- The part closes the right side of a hoist's body between two steel side plates, against dust and fingers.
- Datum: shaft axis, seen from the front, x right, y up, mm. The plates stand 42 apart.
- It is held by two round stays, 16 across, at (82, 72) and (82, -72), which run from plate to plate. It goes on along them.
- It should lie flush with the body: 203 x 182 with slightly bowed sides and corners rounded to 8.
- In the top edge, everything left of x = -7 stays open for the swinging hook. Below that edge the hook's holder reaches up to y = 87, as far right as x = 0. In the bottom edge, everything left of x = 76 stays open for the chain.
- A steel chain anchor swings about (61, -73). Its round head has a radius of 10. Its shank, 20 wide, hangs out through the bottom edge and can swing 16° to the right, until it meets the cover's lower end.
- Loads: knocks, the hook leaning on the upper end, and the anchor with its slack chain leaning on the lower end.
- 4,000 a year.

Nothing here carries the hoist's load, so moulded PP will do: it is tough against knocks and doesn't rust. It runs from the hook's opening over the top, down the side and round the lower corner.

The band alone would be too soft for the leaning hook. The upper arm reaches 97 mm from the corner to its free end, and 5 N there, about half the hook's weight, would bend it in by 5 x 97³ / (3 x 1,400 x 67) = 16 mm. The corner could also turn on its round stay, 89 mm from the free end, and only the side wall, 144 mm from stay to stay, would hold it back. That would add 5 x 89² x 144 / (3 x 1,400 x 67) = 20 mm, 36 mm in all.

So the band has a web on its inside, 2 mm thick, at the middle of the width. It runs from x = 10 round the upper corner and down the side to the lower tube, and reaches in to the line of the stays, which makes it at least 14 mm deep. It starts at x = 10 because the hook's holder, leaning over with the hook, comes to about x = 5. The web raises the section from 67 to about 2,100 mm⁴. Under the same 5 N, the 17 mm of arm without a web bend by 0.1 mm, the rest of the arm by 5 x (97³ - 17³) / (3 x 1,400 x 2,100) = 0.5 mm, and the turning corner adds 5 x 89² x 144 / (3 x 1,400 x 2,100) = 0.6 mm: about 1.2 mm in all.

Two tubes slide over the stays and hold the band without screws. Their outside is 20.8 mm, which leaves 0.6 mm to the anchor's swinging head. When the anchor leans on the band's lower end, its shank comes within 0.1 mm of the lower tube; should they touch, the steel stay backs the tube. Apart from the web, each tube stands free of the wall and is tied to the corner by a 2.4 mm rib, because a solid corner would sink and warp.

The mould parts at the middle of the width. From there all walls have 0.9° of draft both ways, so the band is 3 mm thick at the middle and about 2.3 mm at its edges. The web lies on the parting, and its edge, 1 mm high in each half of the mould, needs no draft. The tubes' bores are 16.4 mm at their narrowest.

The cover is 41.7 mm wide. The 0.15 mm left on each side lets the steel plates seat on the stays and not on the plastic.

CAD program (build123d, mm):

```python
"""Right end cover."""

import math
from build123d import *

CENTRED = (Align.CENTER, Align.CENTER, Align.MIN)
BODY_W = 203
BODY_H = 182
BODY_CORNER = (97, 87.5)
BODY_R = 8
PLATE_IN = 21
STAY_D = 16
STAY_X = 82
STAY_Y = 72
END_WALL, END_TUBE, END_DRAFT = 3, 20.8, 0.9
WEB_T, WEB_X = 2, 10  # the web starts clear of the hook's holder, which leans over to x = 5
HOOK_OPENING, CHAIN_OPENING = (-61.2, -7), (-63.5, 76)  # between the end covers, above and below


def body_outline(inset=0):
    """The body's square with bowed sides."""
    x, y = BODY_CORNER
    with BuildSketch() as outline:
        Rectangle(2 * BODY_W, 2 * BODY_H)
        for turn in range(0, 360, 90):
            reach, bow, half = (BODY_H / 2, BODY_H / 2 - y, x) if turn % 180 else (BODY_W / 2, BODY_W / 2 - x, y)
            radius = (half ** 2 + bow ** 2) / (2 * bow)
            with Locations(Rot(0, 0, turn) * Pos(radius - reach, 0)):
                Circle(radius - inset, mode=Mode.INTERSECT)
        fillet(outline.vertices(), BODY_R - inset)
    return outline.sketch


side = 1
top = HOOK_OPENING[1]
bottom = CHAIN_OPENING[1]

half = PLATE_IN - 0.15
lean, x, y = half * math.tan(math.radians(END_DRAFT)), side * BODY_W, BODY_H
with BuildPart() as cover:
    extrude(body_outline(), amount=half, taper=END_DRAFT)
    loft([body_outline(END_WALL), Pos(0, 0, half) * body_outline(END_WALL - lean)], ruled=True, mode=Mode.SUBTRACT)
    with BuildSketch():
        Polygon(*[(top, y), (top, STAY_Y), (bottom, -STAY_Y / 2), (bottom, -y), (x, -y), (x, y)][::side], align=None)
    extrude(amount=half, taper=END_DRAFT, mode=Mode.INTERSECT)
    with BuildSketch():  # web inside the band, in to the line of the stays and down to the lower tube
        add(body_outline(END_WALL / 2))
        Polygon((WEB_X, STAY_Y), (STAY_X, STAY_Y), (STAY_X, 5 - STAY_Y), (x, 5 - STAY_Y), (x, y), (WEB_X, y), align=None, mode=Mode.INTERSECT)
    extrude(amount=WEB_T / 2)
    for way in (1, -1):
        with BuildSketch(), Locations(Pos(side * STAY_X, way * STAY_Y) * Rot(0, 0, way * (90 - side * 45))):
            Rectangle(18, END_WALL - 0.6, align=(Align.MIN, Align.CENTER))  # rib from the tube to the corner
        extrude(amount=half, taper=END_DRAFT)
    with Locations([(side * STAY_X, way * STAY_Y) for way in (1, -1)]):
        Cone(END_TUBE / 2, END_TUBE / 2 - lean, half, align=CENTRED)
        Cone(STAY_D / 2 + 0.2, STAY_D / 2 + 0.2 + lean, half, align=CENTRED, mode=Mode.SUBTRACT)
    mirror(about=Plane.XY)

result = cover.part
```
